- Purpose: anchors the end of a push-pull cable to a robot's crossbeam.
- Datum: the beam's upright outer face at mid-height; x away from the beam, z up.
- Beam: aluminium box tube, 60 mm high, 5 mm wall.
- Cable end: M16 threaded fitting, its axis parallel to the beam at x = 44 mm, z = −75 mm. It has 44 mm of thread and two nuts, 24 mm across flats and 8 mm thick.
- The cable end must go in and out sideways, complete with its rod, without being taken apart.
- Load: 1.4 kN along the cable, in both directions, from a kerb blow on the tyre.
- Mud and rain. 120 a year.

The cable pulls square to any plate that stands across the beam, so thickness is what counts. At the weld, 48 mm high, 1.4 kN bends the plate with 62 N m and twists it with 105 N m. In 20 mm of 6061-T6 that combines to about 42 MPa. A 12 mm plate would reach about 108 MPa, which is where welded 6061 yields.

The outline is flat, so it is laser cut and welded on with no further work. It starts with 48 mm against the beam and slopes down and out to the fitting.

A 16.4 mm slot, open to the outside, lets the M16 fitting drop in complete; its two nuts then clamp the plate. With both nuts on, the 44 mm thread covers 20 mm of plate with 8 mm to spare for adjustment. The plate reaches 14 mm beyond the fitting's axis and 18 mm below it, so the nuts have a seat.

CAD program (CadQuery, mm):

```python
"""Cable bracket. A tilt cable's fitting drops into its slot; x = 0 is the beam's outer face, z = 0 its middle."""

import cadquery as cq

BEAM_X = 780
HUB_LONG = 70
WASHER_T = 3
BALL_LIFT = 10
BEAM_W = 50
HUB_X = BEAM_X + (HUB_LONG - BEAM_W) / 2  # middle of the hub at the crossbeam's centre; the hub's inner end is flush with the beam's inner face
ANCHOR_X = HUB_X + HUB_LONG / 2 + 1 + WASHER_T
LEVER_T = 10
LEVER_R = 75
TILT_ROD_X = ANCHOR_X + LEVER_T + BALL_LIFT
LUG_T = 20
BULKHEAD_SLOT = 16.4


def rounded(*corners):
    """A lug, LUG_T thick about y = 0, through corners (x, z) or (x, z, radius)."""
    lug = (
        cq.Workplane("XZ", origin=(0, LUG_T / 2, 0))
        .polyline([c[:2] for c in corners])
        .close()
        .extrude(LUG_T)
    )
    for corner in corners:
        if len(corner) > 2:
            x, z, radius = corner
            lug = lug.edges("|Y").edges(cq.selectors.NearestToPointSelector((x, 0, z))).fillet(radius)
    return lug


eye = TILT_ROD_X - BEAM_X - BEAM_W / 2
bracket = rounded((0, 24), (0, -24), (eye - 24, -LEVER_R - 18, 10), (eye + 14, -LEVER_R - 18, 4), (eye + 14, -50, 20), (22, 24, 10))
slot = (
    cq.Workplane("XZ", origin=(0, LUG_T / 2, 0))
    .center(eye + 15, -LEVER_R)
    .slot2D(30 + BULKHEAD_SLOT, BULKHEAD_SLOT)
    .extrude(LUG_T)
)

result = bracket.cut(slot)
```
